- Covers the plastic front of an electric table grill with a metal face that stands scouring.
- Datum: middle of the front, table at z = 0.
- The housing's front leans back 1.5° up to z = 60, then rolls over at a 12 mm radius into a top that rises at 23°. It is straight to x = ±232.
- A recess in the middle has its floor at z = 21 and R19 lower corners. It is 132 mm wide near the top of the front, and its rim is rounded by 1.2 mm.
- The front wall is 2.5 mm thick. Its lower edge has notches 9 mm wide, with their roofs at z = 3.5, at x = ±90 and ±205.
- At the same x, slots of 9 × 1.6 mm go down through the top, 3 mm behind the end of the roll.
- Hot fat, steam and wiping; no other load.
- 60,000 a year, fitted by hand.

The face has to look like metal and survive scouring, so it is brushed stainless steel 430. It carries no load, and 0.5 mm is enough because the housing backs it. A progressive die cuts and bends it.

The sheet follows the front, takes the 12 mm roll and ends 2.5 mm onto the top, so its top edge does not face the cook. It is 454 mm wide and stops short of the housing's rounded ends.

A notch 135 mm wide, with its floor at z = 19.5, clears the recess and its rounded rim. A band 15.5 mm high remains below it and keeps the trim in one piece.

Four tabs 8 mm wide hook into the upper slots. Four more at the foot are bent round the 2.5 mm wall after fitting, so there are no screws or glue. The tabs' bends have an inside radius of one sheet thickness.

The model, in CadQuery:

```python
"""Front trim. The origin lies at table height, 190 mm behind the middle of the front; y runs to the rear."""

from math import cos, radians, sin, tan
import cadquery as cq

WALL = 2.5
DRAFT = 1.5
ARCH_R, ARCH_Y, HEIGHT = 520, 22, 112.5  # the arch of the housing's top: its radius, and the y and z of its crown
BROW_R, BROW_ANGLE = 12, 23  # where the front rolls over into the arch
FLOOR_Z = 21.5
RECESS_W = 126
RECESS_R = 19
TRIM_T, TRIM_X, TRIM_Z, TRIM_LAND = 0.5, 227, 4, 2.5
NOTCH_W, NOTCH_Z, NOTCH_R = RECESS_W + 9, FLOOR_Z - 2, RECESS_R + 3
TAB_W, TAB_L, TAB_R, TAB_ANGLE, TAB_HOOK = 8, 5, 0.5, 100, 2.5
TAB_XS = (-205, -90, 90, 205)


def slope(angle):
    return tan(radians(angle))


def polar(r, angle):
    return cq.Vector(r * cos(radians(angle)), r * sin(radians(angle)))


def on_arch(angle, r=ARCH_R):
    """(y, z) at an angle from the crown, toward the rear."""
    return cq.Vector(ARCH_Y, HEIGHT - ARCH_R) + polar(r, 90 - angle)


BROW = on_arch(-BROW_ANGLE, ARCH_R - BROW_R) + polar(BROW_R, 180 - DRAFT)
FRONT_Y = BROW.x - BROW.y * slope(DRAFT)
TRIM_FACE = (BROW.y - TRIM_Z) / cos(radians(DRAFT))
TRIM_TURN = 90 - DRAFT - BROW_ANGLE
TRIM_START = cq.Vector(FRONT_Y + TRIM_Z * slope(DRAFT) - TRIM_T / 2, TRIM_Z)
TAB_LOW = radians(180) * (TAB_R + TRIM_T / 2) + WALL - 2 * TAB_R + TAB_HOOK


def draw_side(section, leg, offset):
    """Draw one side of a straight or a bend, offset to the left of its middle."""
    points = [(at + polar(offset, way + 90)).toTuple()[:2] for at, way in leg[1:]]
    return section.threePointArc(*points) if len(points) == 2 else section.lineTo(*points[0])


def strip(start, heading, t, *steps):
    """The section of bent sheet, along its middle: straights, and bends as (angle, inside radius)."""
    at, way = start, heading
    legs = []
    for step in steps:
        leg = [(at, way)]
        if isinstance(step, tuple):
            angle, r = step
            r = r + t / 2 if angle > 0 else -(r + t / 2)
            centre = at + polar(r, way + 90)
            for turned in (way + angle / 2, way + angle):
                leg.append((centre - polar(r, turned + 90), turned))
        else:
            leg.append((at + polar(step, way), way))
        legs.append(leg)
        at, way = leg[-1]

    left = start + polar(t / 2, heading + 90)
    right_end = at - polar(t / 2, way + 90)
    section = cq.Workplane("YZ").moveTo(left.x, left.y)
    for leg in legs:
        section = draw_side(section, leg, t / 2)
    section = section.lineTo(right_end.x, right_end.y)
    for leg in reversed(legs):
        section = draw_side(section, leg[::-1], -t / 2)
    return section.close()


bent_over = True

face = (TRIM_FACE, (-TRIM_TURN, BROW_R), TRIM_LAND)
hook = ((90, TAB_R), WALL - 2 * TAB_R, (90, TAB_R), TAB_HOOK) if bent_over else (TAB_LOW,)

notch = (
    cq.Workplane("XZ")
    .center(0, NOTCH_Z + 60)
    .rect(NOTCH_W, 120)
    .extrude(200)
    .edges("|Y")
    .fillet(NOTCH_R)
)
trim = strip(TRIM_START, 90 - DRAFT, TRIM_T, *face).extrude(TRIM_X, both=True).cut(notch)

upper_tab = strip(
    TRIM_START, 90 - DRAFT, TRIM_T, *face, (-TAB_ANGLE, TAB_R), TAB_L
).extrude(TAB_W / 2, both=True)
lower_tab = strip(TRIM_START, 270 - DRAFT, TRIM_T, *hook).extrude(TAB_W / 2, both=True)
for x in TAB_XS:
    trim = trim.union(upper_tab.translate((x, 0, 0))).union(lower_tab.translate((x, 0, 0)))

result = trim
```
